Hold a 42 mm square stepper, 0.3 kg with its damper, in line with the worm of a rotary stage. The motor has a 22 mm pilot, 2 mm long, and M3 threads 4.5 mm deep on a 31 mm square. From its face along the worm's axis, the base plate begins at 6 mm, with its top 14 mm below the axis, and the worm carrier's end face stands at 27.5 mm. That face has two 3.02 mm reamed holes, 6 mm deep, 5 mm either side of the axis and 10.5 mm below it. M4 screws come up through the base at 12 and 23 mm and stand 5.4 mm out of it. On the axis a 16 mm bearing retainer stands 1.4 mm out of the carrier's end face, and a 15 mm nut and a 13 mm coupling turn between it and the motor. When the gear mesh is set, the motor must shift with the carrier. Torque is 0.18 N m; 400 a year.

The carrier, not the base, has to locate the motor. The bracket therefore has a foot, 16 mm wide and 21.5 mm long, that runs under the coupling and butts on the carrier. Two pressed 3 mm dowels in its end fix the line, and the M4 screws only clamp.

A flat back on the face plate would meet the base's edge just as the foot meets the carrier. With no gap for tolerances, the base might stop the bracket first. The carrier's M4 screws also have 4.5 mm holes in the base, so it can sit 0.25 mm further from the motor. The plate's back is therefore milled 0.5 mm deeper wherever it lies below the base's top, which still leaves 0.25 mm for tolerances. The M3 heads there end flush with the surface.

It is milled from 6061-T6 in one piece. Foot, dowel holes and coupling bore are cut in one set-up, and the motor's pilot recess is centred on that bore.

The bore is 17 mm and runs on through the top of the foot. That clears the retainer by 0.5 mm and the nut by 1 mm, and leaves 5.5 mm of foot below the bore, enough for the M4 threads.

The face plate is 42 mm square and 6 mm thick, backed by a 3 mm rib that stands on the base. The M3 heads are sunk to a 2.5 mm grip, so a 6 mm screw enters the motor by 3.5 mm and does not bottom.

The part in CadQuery (millimetres):

```python
"""Motor bracket. z along the motor's shaft, from the motor's face; y up."""

import cadquery as cq

CLEAR = {1.6: 1.8, 2: 2.4, 2.5: 2.9, 3: 3.4, 4: 4.5, 5: 5.5, 6: 6.6}  # ISO 273, medium
COUNTERBORE = {3: 6, 4: 8, 5: 10}
REAM_ROOM = 0.6  # drilled past a reamed depth
REAM_STOCK = 0.2
EDGE = 0.3  # broken edge
LEAD_IN = 0.5
PIN_PRESS = 0.02  # undersize reamer for m6 dowels
WORM_Z = 22
BASE_W = 120
BASE_T = 8
DOWEL_SEAT = 4.5
KEY_PIN_D = 3
CARRIER_L = 77
RETAINER_D = 16
MOTOR_W, MOTOR_CORNER = 42, 4.5
MOTOR_SCREW_SQUARE = 31
MOTOR_PILOT_D, MOTOR_PILOT_H = 22, 2
BRACKET_T = 6
BRACKET_RELIEF = 0.5  # keeps the plate's back off the base's edge, so that the foot meets the carrier first
BRACKET_BORE = RETAINER_D + 1
RIB_W, RIB_T = 24, 3
FOOT_W, FOOT_L, FOOT_H = 16, (BASE_W - CARRIER_L) / 2, 7  # runs under the coupling and butts on the carrier
FOOT_SCREW_BACK = (6, 17)
FOOT_PIN_PITCH = 10
MOTOR_SCREW_GRIP = 2.5

FOOT_PINS = [(side * FOOT_PIN_PITCH / 2, BASE_T + FOOT_H / 2 - WORM_Z) for side in (-1, 1)]  # from the worm's axis
PIN_REAM = KEY_PIN_D - PIN_PRESS

BRACKET_SEAT = BASE_T - WORM_Z  # rib and foot stand on the base here
FOOT_SCREWS = [(0, BRACKET_T + back) for back in FOOT_SCREW_BACK]

bracket = (
    cq.Workplane("XY")
    .rect(MOTOR_W, MOTOR_W)
    .extrude(BRACKET_T)
    .edges("|Z")
    .chamfer(MOTOR_CORNER)
)
for width, height, length in ((RIB_W, MOTOR_W / 2 - BRACKET_SEAT, RIB_T), (FOOT_W, FOOT_H, FOOT_L)):
    bracket = bracket.union(
        cq.Workplane("XY", origin=(0, BRACKET_SEAT, BRACKET_T))
        .box(width, height, length, centered=(True, False, False))
    )

# all of the back below the base's top
relief = (
    cq.Workplane("XY", origin=(0, BRACKET_SEAT - MOTOR_W / 2, BRACKET_T - BRACKET_RELIEF))
    .box(MOTOR_W, MOTOR_W, BRACKET_RELIEF, centered=(True, True, False))
)
bore = cq.Workplane("XY").circle(BRACKET_BORE / 2).extrude(BRACKET_T + FOOT_L)
pilot = cq.Workplane("XY").circle(MOTOR_PILOT_D / 2).extrude(MOTOR_PILOT_H + LEAD_IN)

bracket = (
    bracket.cut(relief)
    .cut(bore)
    .cut(pilot)
    .faces("<Z")
    .edges("%CIRCLE")
    .chamfer(EDGE)
)

# motor screws
bracket = (
    bracket.copyWorkplane(cq.Workplane("XY", origin=(0, 0, BRACKET_T)))
    .rarray(MOTOR_SCREW_SQUARE, MOTOR_SCREW_SQUARE, 2, 2)
    .cboreHole(CLEAR[3], COUNTERBORE[3], BRACKET_T - MOTOR_SCREW_GRIP, BRACKET_T)
)

# foot screws, from the base
bracket = (
    bracket.copyWorkplane(cq.Workplane("XZ", origin=(0, BRACKET_SEAT, 0)))
    .pushPoints(FOOT_SCREWS)
    .hole(4, FOOT_H)
)

# blind dowel holes in the foot's end
foot_end = cq.Workplane("XY", origin=(0, 0, BRACKET_T + FOOT_L))
bracket = (
    bracket.copyWorkplane(foot_end)
    .pushPoints(FOOT_PINS)
    .cskHole(PIN_REAM, PIN_REAM + 2 * EDGE, 90, DOWEL_SEAT)
    .copyWorkplane(foot_end)
    .pushPoints(FOOT_PINS)
    .hole(round(PIN_REAM - REAM_STOCK, 1), DOWEL_SEAT + REAM_ROOM)
)

result = bracket
```
